A grid plug has three contacts, for live, neutral and earth, and one design should serve all three. That makes 900,000 a year. Each carries up to 4.35 A at 230 V, outdoors at -40 to 65 °C.

Plastic is moulded round the contact. Zero is the front face of that plastic, positive towards the socket. The plastic reaches back to -4.5 mm on live and neutral. Earth is set 2 mm further forward in the plug so that it makes first, and there the plastic reaches back to -6.5 mm.

In front, the contact enters a sprung sleeve made for a 2.5 mm pin, and must reach 10 mm. Behind the plastic, a stranded copper core of 1.5 mm² is soldered on. Partitions leave 5.1 mm across for the joint.

The lead's clamp takes any tug on the cable, so the contact bears only the push and pull of plugging. It mustn't shift in the plastic.

At 900,000 a year, scrap decides the process. Turned from 4.6 mm bar, more than half of the brass would become chips. Cold heading shapes the contact from 3.4 mm wire instead, and C260 is a brass that takes such forming well. Silver, 3 um thick, keeps the resistance at the sleeve low.

The pin is 2.5 mm across, so 4.35 A / 4.9 mm² gives only 0.9 A/mm². Its tip narrows to 1.3 mm to find the sleeve.

A collar 4.6 mm across and 1.5 mm thick locks the contact in the plastic both ways. It lies from -3.5 to -2 mm, with 2 mm of plastic in front and at least 1 mm behind.

The rear end is a solder cup, 2 mm in bore and 5 mm deep, with a 0.7 mm wall. It begins at -7 mm, so even on earth, where the plastic is thickest, the whole cup stands clear behind it. That lets one contact serve all three places.

The model, in build123d:

```python
"""AC contact. z points towards the socket; z = 0 lies 5 mm behind the front face of the plastic, so that face, the brief's zero, is at z = 5."""

from build123d import *

AC_PIN = 2.5
AC_SHANK = 3.4
AC_CONTACT = [(0, -2), (2, -2), (2, -7), (AC_SHANK, -7), (AC_SHANK, 1.5), (4.6, 1.5), (4.6, 3), (AC_SHANK, 3), (AC_SHANK, 5), (AC_PIN, 5.5), (AC_PIN, 14.3), (1.3, 15), (0, 15)]
profile = AC_CONTACT

with BuildPart() as part:
    with BuildSketch(Plane.XZ):
        Polygon(*[(d / 2, z) for d, z in profile], align=None)
    revolve(axis=Axis.Z)

result = part.part
```
